Design the last length of pressure line on a washing drone, between the water inlet and the nozzle coupling.

1. Both neighbours have female G 1/4 ports, facing each other 292 mm apart. Each takes 10 mm of thread. Datum: the inlet's face.
2. Flow 15 L/min at up to 200 bar, with detergent. The nozzle's reaction is 50 N along the line.
3. A plastic grip sleeve, 292 mm long with a 14.2 mm bore, slides over it and fills the gap between the two ports.
4. Both joints are set with thread sealant, so that the flat jet can be turned level before it cures.

300 are needed a year.

Thick-walled 304 tube, 14 mm outside with an 8 mm bore, needs turning only at its ends and slides through the sleeve with 0.2 mm to spare. The length is 292 + 2 × 10 = 312 mm.

At 15 L/min the bore carries water at 5 m/s. The thin place is the thread root, 11.4 mm across. There 200 bar gives a hoop stress of about 58 MPa, against some 205 at yield.

Each end is turned to 13.16 mm for 14 mm, and threaded for 12 of them. That is 2 mm more than the port takes, so the thread's run-out stays clear of the port. The sleeve fills the gap, so the jet is levelled by turning the coupling back, not further on. A flat jet needs half a turn at most, or 0.67 mm, which leaves 9.3 mm of thread engaged. A short cone leads back to 14 mm, and a 1 mm chamfer starts the thread.

The model, in build123d:

```python
"""Lance pipe, along z from its inlet end. That end stands 10 mm inside the inlet, so the inlet's face is at z = 10."""

from build123d import *

BOOM_D = 14
PORT_D = 13.16
PORT_L = 10
WATER_BORE = 8
PIPE_L = 312


def revolved(outside, inside=None):
    """A turned piece from its outer and inner (r, z) profiles, both listed the same way along z."""
    inside = inside or [(0, outside[0][1]), (0, outside[-1][1])]
    with BuildPart() as piece:
        with BuildSketch(Plane.XZ):
            Polygon(*outside, *reversed(inside), align=None)
        revolve(axis=Axis.Z)
    return piece.part


LANCE_PIPE = ([(PORT_D / 2 - 1, 0), (PORT_D / 2, 1), (PORT_D / 2, PORT_L + 4), (BOOM_D / 2, PORT_L + 5), (BOOM_D / 2, PIPE_L - PORT_L - 5), (PORT_D / 2, PIPE_L - PORT_L - 4), (PORT_D / 2, PIPE_L - 1),
               (PORT_D / 2 - 1, PIPE_L)], [(WATER_BORE / 2, 0), (WATER_BORE / 2, PIPE_L)])

result = revolved(*LANCE_PIPE)
```
